- Purpose: tie the top of a robot's plastic rear cover up to the handle bar above it, so that the cover can't sag or be pulled away.
- Datum: the point on the bar's flat underside where the screw enters, z up.
- The bar is 30 mm wide, with an M5 nut in its slot. The thread begins 1.3 mm above the underside and ends at 7 mm.
- Below the bar, the cover's inner face slopes at 41°, rising to the rear. It is part of a cone round an upright axis 468 mm ahead, and lies 39 mm under the datum.
- The screw, M5 x 12 with a 9.5 mm head, is driven from below through an 11 mm hole in the cover, in line with the datum.
- The part goes in together with the cover, and no fixing of its own may show outside.
- Load: up to 110 N pulling the cover down.
- Two a robot, 500 a year.

A curved, sloping foot under a flat top would need an awkward set-up on a mill. Laser-sintered PA12 gives both faces directly, and 500 small pieces a year need no tool.

The body is a cone with its flat top, 18 mm across, against the bar. It widens downward to about 33 mm where the cover's inner face cuts it off. The foot thus follows the cover exactly and offers roughly 1,000 mm² to the adhesive: 110 N gives only 0.11 MPa.

An 11 mm bore runs up from the foot, in line with the cover's hole, and passes both screw head and driver. It stops 6 mm below the top. The head bears on that seat, and a 5.5 mm hole leads on to the bar. With a 12 mm screw, 6 mm is left above the hanger, of which 4.7 mm engages the nut's thread.

CAD program (build123d, mm):

```python
"""Cover hanger. Bonded on the slope inside the rear cover; a screw from below draws it under the handle bar.

The origin is on the robot's floor, with z up and y to the rear. The hanger is drawn swung round the cone's upright axis to x = 0,
so the datum on the bar's underside lies at (0, 289.7, 795)."""

import math
from functools import cache
from build123d import *

MAX = (Align.CENTER, Align.CENTER, Align.MAX)
SIDES = (1, -1)


def tan(a):
    return math.tan(math.radians(a))


def both(*points):
    """Each point, and its mirror image in x."""
    return [(side * p[0], *p[1:]) for p in points for side in SIDES]


WALL = 3  # of every cover
DRAFT = 5
HEM_Z = 22  # lower edge of the covers
RIM_X = 234.5
TOP_Z = 856
HANDLE_Y = 342
HANDLE_R = 520
HANDLE_Z = 796
NECK_Y, NECK_Z, WAIST_Z, BACK_Y = 194, 730, 600, 221  # rear wall
SKIRT_X, SKIRT_Y, SKIRT_Z = 225, 325, 146  # rear skirt
HANGER_X, ACCESS_HOLE = 150, 11  # screws that tie the rear cover's top to the handle bar; they and the side panels' screws go in through such holes
SHEET = 2
PROFILE = 30
BOSS_H = 26
BAR_Y = 265
HANDLE_AXIS = Axis((0, HANDLE_Y - HANDLE_R, 0), (0, 0, 1))


def outline(*corners, inset=0):
    """A polygon through (x, y) or (x, y, corner radius), set in by so much all round."""
    with BuildSketch() as shape:
        Polygon(*[c[:2] for c in corners], align=None)
        for x, y, radius in (c for c in corners if len(c) > 2):
            fillet(shape.vertices().sort_by_distance((x, y, 0))[0], radius)
        if inset:
            offset(amount=-inset, kind=Kind.INTERSECTION)
    face = shape.face()
    return face if face.normal_at().Z > 0 else -face


def holes(places, d, depth=None, plane=Plane.XY):
    """Bores at (x, y) of the plane: so deep against its normal, or right through."""
    with Locations(plane), Locations(*places):
        Cylinder(d / 2, depth or 2000, align=MAX if depth else Align.CENTER, mode=Mode.SUBTRACT)


def rear_plane(y):
    """Faces the rear; its x is the robot's -x, its y the height."""
    return Plane((0, y, 0), (-1, 0, 0), (0, 1, 0))


def level(z):
    return Plane.XY.offset(z)


def pad(plane, shape, height, taper, radius=0):
    """A drafted boss on the plane, with its upper edge rounded."""
    with BuildPart() as boss:
        with BuildSketch(plane):
            add(shape)
        extrude(amount=height, taper=taper)
        if radius:
            fillet(boss.faces().sort_by(Axis(plane.origin, plane.z_dir))[-1].edges(), radius)
    return boss.part


def bulge(half, z0, z1, y, w):
    """A drafted bulge from the rear wall out to y."""
    sunk = 10
    shape = outline(*[(x, z, 38) for x, z in ((-half, z0), (half, z0), (half, z1), (-half, z1))], inset=w - sunk * tan(DRAFT))
    return pad(rear_plane(BACK_Y - sunk), shape, y - w - BACK_Y + sunk, DRAFT, 20 - w)


@cache
def rear_form(w):
    axis = HANDLE_AXIS.position.Y
    with BuildPart() as form:
        with BuildSketch(Plane.YZ):
            add(outline((axis - 50, 665), (axis + 368, 665), (HANDLE_Y - 2 + 20 / tan(40), HANDLE_Z + 20), (axis - 50, HANDLE_Z + 20), inset=w))
            split(bisect_by=Plane.YZ.offset(axis))
        revolve(axis=HANDLE_AXIS)
        with BuildSketch(Plane.YZ):
            add(outline((100, -30), (BACK_Y, -30), (BACK_Y, WAIST_Z, 290), (NECK_Y, NECK_Z), (NECK_Y, HANDLE_Z + 10), (100, HANDLE_Z + 10), inset=w))
        extrude(amount=RIM_X + 20, both=True)
        add(bulge(SKIRT_X, -50, SKIRT_Z, SKIRT_Y, w))
        add(pad(rear_plane(NECK_Y - 18), outline(*both((RIM_X + 14, HEM_Z - 14)), *both((RIM_X + 14, HANDLE_Z + 9))[::-1]), 200, 2), mode=Mode.INTERSECT)
    return form.part


UNDER_HANDLE = level(TOP_Z - WALL - BOSS_H)
BAR_Z = UNDER_HANDLE.origin.Z - SHEET - PROFILE / 2
HANGER_R = math.hypot(HANGER_X, BAR_Y - HANDLE_AXIS.position.Y)
HANGER_Z, HANGER_SEAT = BAR_Z - PROFILE / 2, 6

at = (0, HANDLE_AXIS.position.Y + HANGER_R)
with BuildPart() as hanger:
    with Locations((*at, HANGER_Z)):
        Cone(20, 9, 60, align=MAX)
    add(rear_form(WALL), mode=Mode.INTERSECT)
    holes([at], 5.5)
    holes([at], ACCESS_HOLE, 60, level(HANGER_Z - HANGER_SEAT))

result = hanger.part
```
